Owners of our floor robot will replace its side brushes themselves, without tools, so the brush's centre has to click on and pull off by hand. It holds three bundles of nylon bristles, 3 mm thick and 67 mm long, whose tips must touch the floor and sweep a radius of at least 65 mm. The robot offers a square post, 5.6 mm across the flats, pointing down from 18.8 to 12.4 mm above the floor. Near its tip, two opposite ears, 2.4 mm wide, reach 3.2 mm from the axis at 11.8 to 12.8 mm; nothing on the post goes below 10.2 mm. Above the brush is a round recess, 29 mm across, with its rim 14 mm over the floor. The post turns at 170 rpm, with up to 0.1 N m when the brush jams. 200,000 a year, spares not counted.

A click that works by hand and survives many changes calls for a soft, tough material: TPU. It is moulded straight round the bristles, which saves gluing or stapling them.

The socket is 5.8 mm square. The ears measure 6.4 mm across, so each side gives by up to 0.4 mm before they drop into notches. There are notches on all four sides, and the brush fits in any of four positions. The square carries the torque; the notches only hold the brush up. They are shallow enough to strip off the steel core.

Each bundle sits in a sleeve from 9 to 21 mm radius and slopes down by 12°. The straight tips would end at 74 mm radius and 3 mm below the floor, so they always press on it.

The dome is 26 mm across, just below the recess, and its underside is 5.6 mm over the floor. Three pockets in its upper face keep the walls even.

CAD program (FreeCAD, mm):

```python
"""Side brush hub. A dome with three sleeves, moulded round the tufts; the post's ears click into notches near the bottom of its square socket."""

import math

import FreeCAD as App
import Part
from FreeCAD import Vector

LEAST_DRAFT = 0.6
POST_SQUARE = 5.6
POST_Z = (12.4, 18.8, 22.1)
EAR_REACH, EAR_W = 3.2, 2.4
HUB_D, HUB_Z, TUFT_R, TUFT_D = 26, (5.6, 13, 18.7), (9, 21, 76), 3
TUFT_Z, TUFT_TILT = 12.6, 12  # the floor bends the bristles' tips up by 3

X, Y, Z = Vector(1, 0, 0), Vector(0, 1, 0), Vector(0, 0, 1)


def outline(*corners):
    """A polygon face through (x, z) corners, in the XZ plane."""
    points = [Vector(x, 0, z) for x, z in corners]
    return Part.Face(Part.makePolygon(points + points[:1]))


def rounded_square(size, radius, z):
    half, diagonal = size / 2, radius * math.sqrt(0.5)
    c = half - radius
    edges = []
    for k in range(4):
        turn = App.Rotation(Z, 90 * k)
        a, b, mid, end = [
            turn.multVec(Vector(x, y, z))
            for x, y in ((half, -c), (half, c), (c + diagonal, c + diagonal), (c, half))
        ]
        edges.append(Part.LineSegment(a, b).toShape())
        edges.append(Part.Arc(b, mid, end).toShape())
    return Part.Wire(edges)


def sector(inner, outer, start, end, top, floor, lean):
    """Part of a ring, between two angles from +x; its sides lean in by the draft angle on the way down."""
    depth = top - floor
    inset = depth * math.tan(math.radians(lean))
    ring = Part.makeCone(outer - inset, outer, depth, Vector(0, 0, floor)).cut(
        Part.makeCone(inner + inset, inner, depth, Vector(0, 0, floor)))
    # sliding the wedge along its bisector moves both of its sides in by the inset
    corners = [Vector(0, 0, top)]
    for angle in (start, end):
        a = math.radians(angle)
        corners.append(Vector(2 * outer * math.cos(a), 2 * outer * math.sin(a), top))
    middle = math.radians((start + end) / 2)
    slide = inset / math.sin(math.radians((end - start) / 2))
    wedge = Part.Face(Part.makePolygon(corners + corners[:1])).extrude(
        Vector(slide * math.cos(middle), slide * math.sin(middle), -depth))
    return ring.common(wedge)


def tuft_places():
    return [
        App.Placement(Vector(0, 0, 0), App.Rotation(Z, 120 * k))
        * App.Placement(Vector(0, 0, TUFT_Z), App.Rotation(Y, 90 + TUFT_TILT))
        for k in range(3)
    ]


def along_tufts(radius, start, end):
    """A cylinder round each tuft's axis, between two reaches."""
    body = Part.makeCylinder(radius, end - start, Vector(0, 0, start))
    return [body.transformed(place.toMatrix()) for place in tuft_places()]


(low, back, high), tip = HUB_Z, POST_Z[0]

hub = outline((0, low), (HUB_D / 2 - 0.3, low), (HUB_D / 2, back + 0.6), (HUB_D / 2 - 2, back + 0.6), (HUB_D / 2 - 2.1, back), (4.9, back), (4.8, high), (0, high)).revolve(Vector(0, 0, 0), Z, 360)
bottom_edge = [e for e in hub.Edges if isinstance(e.Curve, Part.Circle) and abs(e.Curve.Center.z - low) < 0.01]
hub = hub.makeFillet(3.2, bottom_edge)

hub = hub.multiFuse(along_tufts(TUFT_D / 2 + 1.1, TUFT_R[0], TUFT_R[1])).removeSplitter()
for tuft in along_tufts(TUFT_D / 2, TUFT_R[0], TUFT_R[1] + 1):
    hub = hub.cut(tuft)

socket_top, socket_floor = high + 0.3, tip - 2.8
inset = (socket_top - socket_floor) * math.tan(math.radians(LEAST_DRAFT))
socket = Part.makeLoft([
    rounded_square(POST_SQUARE + 0.2 - 2 * inset, 0.4 - inset, socket_floor),
    rounded_square(POST_SQUARE + 0.2, 0.4, socket_top),
], True, True)
hub = hub.cut(socket)

half_notch = [(POST_SQUARE / 2, tip + 1.3), (EAR_REACH + 0.05, tip + 0.5), (EAR_REACH + 0.05, tip - 0.7), (POST_SQUARE / 2 - 0.1, tip - 2.3)]
notch = outline(*half_notch, *[(-x, z) for x, z in reversed(half_notch)])
notch.translate(Vector(0, -EAR_W / 2 - 0.2, 0))
notch = notch.extrude(Vector(0, EAR_W + 0.4, 0))
for angle in (0, 90):
    hub = hub.cut(notch.rotated(Vector(0, 0, 0), Z, angle))

for k in range(3):
    hub = hub.cut(sector(5.9, 10.4, 120 * k + 24, 120 * k + 96, back, low + 3, 3))

result = hub.removeSplitter()
Part.show(result)
```
